Closes the outer end of a small gimbal motor over its drive board and wires. It has to come off for service, and nothing should catch on it. Datum: motor axis, z = 0 at the housing's rim, outward positive.

- Housing: 44 mm outside, 41.6 mm bore.
- Three seats in the bore, 0.8 mm below the rim, with M1.6 threads 4.4 mm deep at radius 19.4, at 60°, 180° and 300°.
- Inside, wires rise to z = 1.25 within radius 16.
- At 0° wire bundles cross the rim through a groove; their top lies at z = -0.95.
- Load: handling only. Every gram hangs on the gimbal's arms.
- Dry, outdoors, 0 to 40 °C.
- Needed: 1,000 a year.

A round lid with a centring spigot is lathe work. 6061-T6 keeps it light and can be anodised; the inner pocket and the screw holes are milled.

The spigot is 41.5 mm across, 0.05 mm clear all round. It reaches 0.8 mm into the bore, down to the screw seats, and so stays 0.15 mm above the wire bundles at the rim.

Outside, the lid stands 2.2 mm above the rim, with a 2 mm chamfer that leaves no sharp rim. A dish 39.2 mm across takes the skin down to 0.8 mm. That saves mass and puts the inner face at z = 1.4, just above the wires at 1.25.

Three lobes stay solid round the screws. Counterbores 3.5 mm wide and 1.6 mm deep bring M1.6 cap heads flush with the flat face, with 1.4 mm of metal under them; their outer edges stand up to 0.9 mm out of the chamfer. An M1.6 × 4 screw then has 2.6 mm in its thread.

The part in build123d (millimetres):

```python
"""Stator cover. Here z = 0 is the outer face and z runs into the motor; the housing's rim lies at z = 2.2."""

import math
from build123d import *

WALL = 1.2
CORNER = 1.6
LEAD_IN = 0.3
PILOT_PLAY = 0.1
CLEAR = {1.6: 1.8, 2: 2.2, 2.5: 2.7}
DRUM_D = 44
ROOM_D = DRUM_D - 2 * WALL
COVER_T, COVER_CHAMFER, COVER_SKIN, COVER_SPIGOT = 2.2, 2, 0.8, 3
COVER_DISH_D, COVER_LUG, COVER_BORE_D, COVER_BORE_Z = 39.2, 2.5, 3.5, 1.6
COVER_SCREW_R = 19.4
POST_ANGLES = (60, 180, 300)


def polar(r, angle):
    return r * math.cos(math.radians(angle)), r * math.sin(math.radians(angle))


NECK_D = ROOM_D - PILOT_PLAY
BASE = (Align.CENTER, Align.CENTER, Align.MIN)
CUT = Mode.SUBTRACT


def level(z):
    return Plane.XY.offset(z)


def around(r, angles):
    return [polar(r, a) for a in angles]


def section(*points):
    """A closed (radius, z) outline to revolve."""
    with BuildSketch(Plane.XZ) as outline:
        Polygon(*points, align=None)
    return outline.sketch


def rounds(d, z0, z1, at=((0, 0),), mode=Mode.ADD, on=Plane.XY):
    """Bosses or plain holes between two heights of a plane."""
    with Locations(*[on.location * Pos(x, y, min(z0, z1)) for x, y in at]):
        Cylinder(d / 2, abs(z1 - z0), align=BASE, mode=mode)


def raise_up(sketch, on, amount, mode=Mode.ADD):
    extrude(on * sketch, amount, dir=on.z_dir, mode=mode)


def disc(d, at=(0, 0)):
    with BuildSketch() as plan:
        with Locations(at):
            Circle(d / 2)
    return plan.sketch


def lobe(at, r, toward, length=12):
    """A boss with a round end at its screw, which runs into the wall."""
    with BuildSketch() as plan:
        with Locations(Pos(*at) * Rot(Z=toward) * Pos(length / 2, 0)):
            SlotCenterToCenter(length, 2 * r)
    return plan.sketch


def wall_lobes(radius, angles, r):
    return [lobe(polar(radius, a), r, a) for a in angles]


def pocket(outline, islands=(), r=CORNER, ledge=0):
    """An outline less its bosses, with the round corners that a cutter leaves; a deeper floor steps in by ledge."""
    with BuildSketch() as plan:
        add(outline)
        for island in islands:
            add(island, mode=CUT)
        offset(amount=-r - ledge)
        offset(amount=r)
    return plan.sketch


COVER_PROFILE = [(0, 0), (DRUM_D / 2 - COVER_CHAMFER, 0), (DRUM_D / 2, COVER_CHAMFER), (DRUM_D / 2, COVER_T), (NECK_D / 2, COVER_T),
                 (NECK_D / 2, COVER_SPIGOT - LEAD_IN), (NECK_D / 2 - LEAD_IN, COVER_SPIGOT), (0, COVER_SPIGOT)]
angles = POST_ANGLES

with BuildPart() as cover:
    revolve(section(*COVER_PROFILE), Axis.Z)
    raise_up(pocket(disc(COVER_DISH_D), wall_lobes(COVER_SCREW_R, angles, COVER_LUG)), level(COVER_SKIN), COVER_SPIGOT, CUT)
    rounds(COVER_BORE_D, 0, COVER_BORE_Z, around(COVER_SCREW_R, angles), CUT)
    rounds(CLEAR[1.6], 0, COVER_SPIGOT, around(COVER_SCREW_R, angles), CUT)

result = cover.part
```
